Under each rotor of our spraying drone, one piece has to hold the motor's saddle on the arm and also carry a nozzle rod.

Datum: the rotor's axis where it crosses the arm's axis; x along the arm, z up. The arm is a 32 mm carbon tube. The saddle lies on top of it from x = −33 to 25, with flat lower faces at z = 0.6 and M3 threads 9 mm deep at x = −24 and 17, y = ±20.5. The nozzle rod bolts against a flat face at z = −27 with two M3 screws at x = −19 and 11.

The rotor pulls the saddle up, off the tube, with 117 N, and twists it about the vertical with up to 5.5 N m. Pesticide drips on everything here. Make 18,000 a year.

The saddle is pulled away from the tube, so all of the thrust comes through this piece: 117 N over four screws, 24 N on each inner one and 34 N on each outer one, which stands nearer the rotor's axis. Half a ring under the tube, with an ear on each side, does that.

Ring, ears and nozzle foot have the same section along the arm, so I extrude them in 6063-T6 and saw off 58 mm, the saddle's length. The ears are 5 mm thick, with 3.4 mm holes. They stop 0.6 mm below the tube's axis, which leaves 1.2 mm to the saddle, so the screws grip the tube before the faces meet.

The foot is 30 mm wide and 3.5 mm thick, seven turns for its tapped M3 holes. A channel of 11 x 5 mm between foot and ring saves weight. Paint protects it from the spray.

CAD program (CadQuery, mm):

```python
"""Pod clamp. An extruded half ring with two ears and the foot for a nozzle rod."""

import cadquery as cq

M3_CLEAR = 3.4
TUBE_D = 32
CASE_HALF = 24
CLAMP_IN, CLAMP_OUT, CLAMP_GAP, CLAMP_EAR = -33, 25, 0.6, 5.6
CLAMP_SCREWS = [(x, y) for x in (-24, 17) for y in (-20.5, 20.5)]
FOOT_Z, FOOT_T, FOOT_HALF, NOZZLE_SCREWS = -27, 3.5, 15, (-19, 11)


def both_sides(half):
    """Completes the half at x > 0, listed with y rising."""
    return half + [(-x, y) for x, y in reversed(half)]


section = both_sides([(FOOT_HALF, FOOT_Z), (FOOT_HALF, FOOT_Z + FOOT_T), (8, FOOT_Z + FOOT_T), (8, -16.8), (13.5, -12.8), (17.2, -7.2),
                      (17.2, -CLAMP_EAR), (CASE_HALF + 0.5, -CLAMP_EAR), (CASE_HALF + 0.5, -CLAMP_GAP)])
window_z0, window_z1 = FOOT_Z + FOOT_T, -18.5

tube = cq.Workplane("YZ", origin=(CLAMP_IN, 0, 0)).circle(TUBE_D / 2).extrude(CLAMP_OUT - CLAMP_IN)
clamp_screws = cq.Workplane("XY").pushPoints(CLAMP_SCREWS).circle(M3_CLEAR / 2).extrude(-CLAMP_EAR)
nozzle_screws = (
    cq.Workplane("XY", origin=(0, 0, FOOT_Z))
    .pushPoints([(x, 0) for x in NOZZLE_SCREWS])
    .circle(3 / 2)
    .extrude(FOOT_T)
)

clamp = (
    cq.Workplane("YZ", origin=(CLAMP_IN, 0, 0))
    .polyline(section)
    .close()
    .moveTo(0, (window_z0 + window_z1) / 2)
    .rect(11, window_z1 - window_z0)
    .extrude(CLAMP_OUT - CLAMP_IN)
    .cut(tube)
    .edges("|X")
    .fillet(0.4)
    .cut(clamp_screws)
    .cut(nozzle_screws)
)

result = clamp
```
